A metal tube, 50 mm wide, runs up behind the backbone of someone wearing a powered leg frame, and its front needs a soft face for the moments when he leans back hard. Measured up from the tube's foot, the tube ends at 447 mm and its plastic end plug at 450; two thick back pads run from 136 to 456 mm, start 28 mm either side of its centre line and stand 25 mm in front of it, and the channel between them must stay open so that the backbone normally touches nothing. Below them, up to 100 mm, the foam liners of the waist brace stand 15 mm in front of the tube. They move with the frame's width, which is set to the wearer, and start 3 to 63 mm either side of the centre line; the brace's plastic shells start 13 mm farther out, with their backs 4 mm in front of the tube. One is needed in each of 10 frames a year, worn over clothes and damp with sweat.

The back pads carry the wearer, so this piece only has to keep bone off metal. A strip of foam sheet 6 mm thick does that and leaves 19 mm of the 25 mm channel open. Lower down, between the waist liners, 9 mm of 15 stays open. At the frame's narrowest setting that gap is only 6 mm wide, so the backbone lies on the liners there. The shells then start 16 mm from the centre line, lap the strip by 9 mm on each side and press it from 6 mm to 4, which foam bears.

It is 50 mm wide, the full width of the tube, so that it covers the tube's long edges too, and it stays 3 mm clear of the pads on either side. At 440 mm long it runs from 10 mm above the foot to the top of the end plug, and so covers the joint between tube and plug, where an edge could be felt.

The corners have an 8 mm radius, because a square corner of glued foam is the first to peel. A flat outline with no holes can be cut with a knife or a simple die.

The part in FreeCAD (millimetres):

```python
"""Spine pad. The origin is the middle of the face toward the wearer, 230 mm above the tube's foot; y is up, and z points back to the tube."""

import FreeCAD as App
import Part
from FreeCAD import Vector

ARM_H = 50
PAD_T = 6
SPINE_PAD_L = 440


def oblong(width, length, thickness, radius=2):
    box = Part.makeBox(width, length, thickness, Vector(-width / 2, -length / 2, 0))
    corners = [e for e in box.Edges if abs(e.CenterOfMass.z - thickness / 2) < 1e-6]
    return box.makeFillet(radius, corners)


def spine_pad_blank(thickness):
    return oblong(ARM_H, SPINE_PAD_L, thickness, 8)


result = spine_pad_blank(PAD_T)
Part.show(result)
```
